- Closes the outer end of a tube on a vacuum valve's bonnet. It holds the fixed end of the bellows and the bush that guides the valve's stem.
- Datum: the end face of the bellows, on the stem's axis; heights run outward, to the air side.
- Bellows: 42 mm outside, 23 mm bore, 0.15 mm foil, edge welded at its outside diameter. The ripples inside 36 mm need 0.5 mm of free height.
- Tube: 47 mm outside, 44 mm bore, ending at 3 mm.
- Bush: bronze, pressed in from the air side. Its 22.03 mm seat is 8 mm long below a 36 mm collar.
- The bush passes on up to 4 N·m from the drive screw.
- Air inside the bellows, 1e-9 mbar between bellows and tube. Both joints must stay below 2e-10 mbar l/s of helium.
- A housing with a 50 mm bore surrounds the tube.
- 400 a year.

Two very different welds meet on this part: one to 0.15 mm foil and one to a 1.5 mm tube. It is turned from 304 bar, with lip, spigot and bush seat in one chucking so that the bellows and the stem share an axis.

- **Lip for the foil.** It is 0.3 mm thick and 42 mm across. A thick edge would draw the heat away and leave the foil to burn through.
- **Neck.** Behind the lip the diameter drops to 38 mm for 2 mm, which makes room for a chill ring during welding.
- **Recess.** 36 mm across and 0.5 mm deep, it clears the bellows' ripples.
- **Spigot.** At 43.9 mm it centres the cap in the tube. It is only 0.7 mm long, so the weld through the tube's wall melts it and leaves no crevice in the vacuum.
- **Bush seat.** The 22 mm bore gives 0.03 mm of interference over the 7.5 mm that the recess leaves.

The part in FreeCAD (millimetres):

```python
"""Tube cap. The weld through the tube's wall melts the short spigot, and leaves no crevice."""

import FreeCAD as App
import Part
from FreeCAD import Vector

WELD_GAP = 0.1
TUBE_D = 47
TUBE_WALL = 1.5
BELLOWS_D = 42
WELD_LIP, WELD_NECK, NEST_D, NEST_DEEP = 0.3, 38, 36, 0.5
CAP_T, CAP_NECK, CAP_SPIGOT = 8, 2.3, 3
BUSH_D = 22
TUBE_BORE = TUBE_D - 2 * TUBE_WALL
CAP_FIT = TUBE_BORE - WELD_GAP


def rod(d, start, end):
    return Part.makeCylinder(d / 2, abs(end - start), Vector(0, 0, min(start, end)))


def weld_lip(face, way, neck):
    """A thin lip that is edge welded to the bellows' last diaphragm, with room for chill rings behind it and for the ripples within."""
    lip = rod(WELD_NECK, face, face + way * neck)
    lip = lip.fuse(rod(BELLOWS_D, face, face + way * WELD_LIP))
    return lip.cut(rod(NEST_D, face, face + way * NEST_DEEP))


cap = weld_lip(0, 1, CAP_NECK).multiFuse([
    rod(CAP_FIT, CAP_NECK, CAP_SPIGOT),
    rod(TUBE_D, CAP_SPIGOT, CAP_T),
])
cap = cap.cut(rod(BUSH_D, 0, CAP_T))

result = cap.removeSplitter()
Part.show(result)
```
